- A sliding leaf that closes the front half of a test tunnel's side against light. The same part must serve on both sides of the cell.
- Lengths are from the front post's face. The opening is 1,365 mm long and 695 mm high; a second leaf, in a track further in, covers it from 652 mm on. A pile strip on the post, pressed to 3 mm, seals the leaf's front edge.
- Tracks: grooves 6 mm wide, 8 mm deep in the sill and 21 mm deep in the header. The leaf must lift out by hand.
- On it: a handle with two M6 screws at 130 mm centres; a safety magnet with two M4 screws 17 mm apart, centred 50 mm from the post and 23 mm above the sill's top. Two upright aluminium bars, glued inside, stiffen it.
- 20 a year, in a lit factory hall.

To lift out, the leaf must rise further than the sill groove is deep. At 714 mm high it stands 8 mm in the sill and 11 mm in the header, with 10 mm of groove left above. Raised fully, its lower edge clears the sill by 2 mm.

It is 710 mm long. Starting 3 mm from the post, it ends at 713 mm and overlaps the second leaf by 61 mm, which leaves room for a brush between them.

Black PVC sheet is opaque all through, so a scratch lets no light in. At 5 mm thick it runs with 1 mm of play in the grooves and weighs about 3.5 kg. It isn't stiff, but the glued bars see to that.

Handle and magnet share one line, 47 mm from the front edge, with the handle at mid-height. All holes are plain and go straight through, so there is no left or right leaf. A router cuts outline and holes in one clamping on a vacuum table.

The part in CadQuery (millimetres):

```python
"""Front leaf. x runs back from its front edge, 3 mm behind the post's face, and y up from its lower edge, 8 mm below the sill's top."""

import cadquery as cq

SIDES = (-1, 1)  # below and above the middle of a pair of holes
CLEAR = {3: 3.4, 4: 4.5, 5: 5.5, 6: 6.6, 8: 9, 12: 13.5}  # clearance holes
PANEL_T = 5
LEAF_W = 710
LEAF_H = 714
HANDLE_HOLES = 130
FRONT_HANDLE = (47, 358)
FRONT_MAGNET = (47, 31)
MAGNET_HOLES = 17


def pair(point, spacing):
    return [(point[0], point[1] + s * spacing / 2) for s in SIDES]


def leaf(handle, magnet):
    return (
        cq.Workplane("XY")
        .rect(LEAF_W, LEAF_H, centered=False)
        .pushPoints(pair(handle, HANDLE_HOLES))
        .circle(CLEAR[6] / 2)
        .pushPoints(pair(magnet, MAGNET_HOLES))
        .circle(CLEAR[4] / 2)
        .extrude(PANEL_T)
    )


result = leaf(FRONT_HANDLE, FRONT_MAGNET)
```
